On the shaft of a servo motor, 19 mm across and 40 mm long with a 6 mm key, this pulley drives a 25 mm wide belt with round teeth of 5 mm pitch, at up to 4,000 rpm and 12 Nm. The other pulley has 68 teeth for a ratio of 1.7:1 and no flanges, so the belt is guided here, between two flared sheet rings 1 mm thick with a 52.3 mm bore. Measured from the motor's mounting face, its spigot ends at 3 mm, the belt's middle is at 33 mm and a sheet cover stands at 49 mm; up to 9 mm the way leads through a 61 mm opening, in which the shaft can stand 4 mm off centre; the customer fits the pulley to the motor, and 200 a year are supplied.

With 68 teeth opposite, 1.7:1 takes 40 teeth, so the toothed part is 62.52 mm across. I turn the pulley from C45 and then drill and mill the grooves.

Solid flanges would block the cutter that mills the teeth, so the guide rings go on afterwards. Each has a 52 mm seat, 3 mm below the groove roots, which leaves a shoulder for the ring to rest on. The seat is 2 mm long: 1 mm for the ring, and an edge that is rolled out to 54 mm to hold it. The toothed face is 26 mm wide, so the belt has 0.5 mm of play on each side.

The pulley is 44 mm long and runs 1 mm clear of both spigot and cover. A 29 mm hub reaches toward the motor and raises the length on the shaft from 22 to 36 mm, so the pulley sits straighter. An M6 set screw stops the pulley from creeping along the shaft.

The part in FreeCAD (millimetres):

```python
"""Motor pulley. The edges of both seats are rolled out over the flanges.

z = 0 is the end by the cover, 48 mm from the motor's mounting face, and z runs toward the motor.
"""

import math
import FreeCAD as App
import Part
from FreeCAD import Vector

BELT_PITCH = 5
BELT_CORD = 0.57
MOTOR_TEETH = 40
GROOVE_DEPTH, GROOVE_R, GROOVE_FLARE, TIP_R = 2.16, 1.55, 6, 0.48  # HTD 5M
KEY_WIDTH, KEY_IN_HUB = 6, 2.8  # DIN 6885 A
MOTOR_BORE = 19
MOTOR_OD = round(MOTOR_TEETH * BELT_PITCH / math.pi - 2 * BELT_CORD, 2)
FLANGE_T = 1
BEAD = 1
PULLEY_FACE = 26
HUB_D = 29
PULLEY_H = 44
MOTOR_FLANGE = 52  # seat
TEETH_FROM, TEETH_TO, PULLEY_BODY = BEAD + FLANGE_T, BEAD + FLANGE_T + PULLEY_FACE, 2 * (BEAD + FLANGE_T) + PULLEY_FACE
EDGE, HUB_EDGE = 0.4, 1  # chamfers
AXIS = Vector(0, 0, 1)


def revolved(*points):
    """Solid of revolution about Z from the corners (r, z) of its section."""
    corners = [Vector(r, 0, z) for r, z in points]
    face = Part.Face(Part.makePolygon(corners + corners[:1]))
    return face.revolve(Vector(0, 0, 0), AXIS, 360)


def ring(bore, d, height, z=0):
    return revolved((bore / 2, z), (d / 2, z), (d / 2, z + height), (bore / 2, z + height))


def belt_groove(d):
    """One groove of a pulley, on +x: a round root, flared flanks and rounded tips."""
    flare = math.radians(GROOVE_FLARE)
    along = Vector(math.cos(flare), math.sin(flare), 0)  # the upper flank's direction
    across = Vector(-math.sin(flare), math.cos(flare), 0)
    root = Vector(d / 2 - GROOVE_DEPTH + GROOVE_R, 0, 0)

    # the tip's arc touches the flank and the outside diameter
    offset = root.dot(across) + GROOVE_R + TIP_R
    tip = across * offset + along * math.sqrt((d / 2 - TIP_R) ** 2 - offset ** 2)
    outward = tip * (1 / tip.Length)
    middle = (outward - across).normalize()

    upper = [root + across * GROOVE_R, tip - across * TIP_R, tip + middle * TIP_R, outward * (d / 2)]
    upper.append(upper[-1] + Vector(1, 0, 0))
    lower = [Vector(p.x, -p.y, 0) for p in upper]
    section = [
        Part.Arc(upper[0], Vector(d / 2 - GROOVE_DEPTH, 0, 0), lower[0]),
        Part.LineSegment(lower[0], lower[1]),
        Part.Arc(lower[1], lower[2], lower[3]),
        Part.LineSegment(lower[3], lower[4]),
        Part.LineSegment(lower[4], upper[4]),
        Part.LineSegment(upper[4], upper[3]),
        Part.Arc(upper[3], upper[2], upper[1]),
        Part.LineSegment(upper[1], upper[0]),
    ]
    return Part.Face(Part.Wire([curve.toShape() for curve in section]))


staked = True

seat, rim, hub, bore = MOTOR_FLANGE / 2, MOTOR_OD / 2, HUB_D / 2, MOTOR_BORE / 2
pulley = revolved(
    (seat - EDGE, 0), (seat, EDGE), (seat, TEETH_FROM),
    (rim - EDGE, TEETH_FROM), (rim, TEETH_FROM + EDGE), (rim, TEETH_TO - EDGE), (rim - EDGE, TEETH_TO),
    (seat, TEETH_TO), (seat, PULLEY_BODY - EDGE), (seat - EDGE, PULLEY_BODY),
    (hub, PULLEY_BODY), (hub, PULLEY_H - HUB_EDGE), (hub - HUB_EDGE, PULLEY_H),
    (bore + EDGE, PULLEY_H), (bore, PULLEY_H - EDGE), (bore, EDGE), (bore + EDGE, 0),
)

groove = belt_groove(MOTOR_OD).extrude(Vector(0, 0, TEETH_TO - TEETH_FROM))
groove.translate(Vector(0, 0, TEETH_FROM))
pulley = pulley.cut([groove.rotated(Vector(0, 0, 0), AXIS, k * 360 / MOTOR_TEETH) for k in range(MOTOR_TEETH)])

keyway = Part.makeBox(bore + KEY_IN_HUB, KEY_WIDTH, PULLEY_H + 2, Vector(0, -KEY_WIDTH / 2, -1))
pulley = pulley.cut(keyway)

# a set screw keeps it on the motor's shaft
pulley = pulley.cut(Part.makeCylinder(3, MOTOR_OD / 2, Vector(0, 0, PULLEY_BODY / 2), Vector(0, -1, 0)))

if staked:
    pulley = pulley.fuse([ring(MOTOR_FLANGE - 2, MOTOR_FLANGE + 2 * BEAD, BEAD / 2, z) for z in (BEAD / 2, TEETH_TO + FLANGE_T)])

result = pulley.removeSplitter()
Part.show(result)
```
